Tool heads on a tenoning machine are set with hand-turned screws. On the upright ones the whole head hangs from this part, which sits on the screw above its bearing; the level screws use the same part to hold them endways.

- The screw's journal is 16 mm in diameter.
- The part turns with the screw. On the upright ones it rests on a bronze washer, 16.2 mm inside and 28 mm outside.
- From the washer's top, 18.9 mm of journal is free. Then the square for the spanner begins, and must stay clear.
- Two screws stand only 36 mm apart, each with its own collar.
- The heaviest head, with its slides, pulls with about 1200 N (estimate), steadily, and turns only at hand speed.
- It must not slip along the screw in twenty years, and should come off for repairs.
- Wood dust and some oil.
- The year's need is 720.

720 a year of a small round part means bar work: it is turned and bored from bright free-cutting steel, then cross-drilled in a jig.

The collar is 28 mm in diameter, as wide as the washer, and leaves 8 mm to its neighbour on the next screw. Between the chamfers its face bears on about 300 mm², so 1200 N presses on the bronze with 4 MPa.

A 6 mm coiled spring pin through collar and screw holds it. A set screw could creep under a load that never lets go; a pin can't, and it can be driven out again. It is hollow, and loaded in two sections of about 18 mm²: 1200 / (2 x 18) = 33 MPa.

The length is 16 mm, which stays 2.9 mm short of the spanner's square. The pin's hole is in the middle, with 5 mm of steel on either side. Both ends are chamfered, 1 mm outside and 0.5 mm in the bore.

CAD program (OpenSCAD, mm):

```openscad
// Screw collar.

$fn = 96;

FEED_JOURNAL = 16;
COLLAR_D = 28;
COLLAR_L = 16;
COLLAR_PIN = 6;
eps = 0.01;

// (diameter, z) of a round with both ends chamfered; a negative edge gives a bore.
function ends_broken(d, span, edge) = [
    [d - 2 * edge, span[0]],
    [d, span[0] + abs(edge)],
    [d, span[1] - abs(edge)],
    [d - 2 * edge, span[1]]
];

// A profile of (diameter, z) points revolved about z.
module turned(points) {
    rotate_extrude()
        polygon([for (p = points) [p[0] / 2, p[1]]]);
}

// A turned piece from its outside and its bore, both listed upward.
module sleeve(outside, inside) {
    turned(concat(outside, [for (i = [len(inside) - 1 : -1 : 0]) inside[i]]));
}

module screw_collar() {
    difference() {
        sleeve(
            ends_broken(COLLAR_D, [0, COLLAR_L], 1),
            ends_broken(FEED_JOURNAL, [0, COLLAR_L], -0.5)
        );
        // pin
        translate([0, 0, COLLAR_L / 2])
            rotate([90, 0, 0])
                cylinder(d = COLLAR_PIN, h = COLLAR_D + 2 * eps, center = true);
    }
}

screw_collar();
```
